- Part wanted: the base under each corner post of a 600 kg cabinet. It joins the post to a levelling foot for standing and a castor for moving.
- Datum: the frame's outer corner, measured inward along both sides; the post's lower end is height 0.
- Post: 80 mm square hollow section with 4 mm walls. Frame rails 80 mm wide run from it along both sides, their undersides also at height 0.
- Levelling foot: M16 spindle at 30 / 30 mm, rising into the hollow post; pad radius 30 mm.
- Castor: M12 stem 12 mm long at 93 / 93 mm, with a head 54 mm across. Its wheel swings within 51 mm of the stem; the axle trails the stem by 19 mm.
- Loads: 3000 N on a foot if two carry the cabinet; 2000 N on a castor if three do.
- Environment: indoor floor, wet wiping.
- Quantity: 240 a year.

Foot and castor both need a thread under a hollow post, and the castor must sit beside the post. A flat plate does both jobs: S235, 12 mm thick, laser cut to 150 x 150 mm, drilled, tapped and welded under the post.

The foot's thread opens into the post, so the spindle can rise inside it. The castor stands 63 mm further in along both sides, or 89 mm from the foot. Its wheel needs 51 mm and the foot's pad 30 mm, so 8 mm remain as it swivels.

The 12 mm thickness matches the castor's stem and gives the M16 spindle six turns. The castor's stem stands 23 mm beyond the post's rounded inner corner, and its trailing wheel can push up 19 mm further out. Across the plate's diagonal at that corner, 2000 N x 42 / (203 x 12² / 6) = 17 N/mm², where S235 yields at 235. At 150 mm, the plate reaches 30 mm past the castor's head.

The part in OpenSCAD (millimetres):

```openscad
// Foot plate. The frame's outer corner is x = y = 0, and inward is negative.
// Its underside is z = 0; the post's lower end stands on its top, z = 12.

$fn = 96;

TUBE_R = 10;
FOOT_AT = [-30, -30];
FOOT_PLATE = 150;
FOOT_PLATE_T = 12;
CASTER_AT = [-93, -93];
CASTER_STEM = 12;
eps = 0.01;

// Extrudes a rectangle between the given limits.
module pad(x, y, z, r = 0) {
    translate([x[0], y[0], z[0]])
        linear_extrude(z[1] - z[0])
            offset(r) offset(delta = -r)
                square([x[1] - x[0], y[1] - y[0]]);
}

module tap(at, size, depth) {
    translate([at[0], at[1], -eps])
        cylinder(d = size, h = depth + 2 * eps);
}

difference() {
    pad([-FOOT_PLATE, 0], [-FOOT_PLATE, 0], [0, FOOT_PLATE_T], TUBE_R);
    tap(FOOT_AT, 16, FOOT_PLATE_T);
    tap(CASTER_AT, CASTER_STEM, FOOT_PLATE_T);
}
```
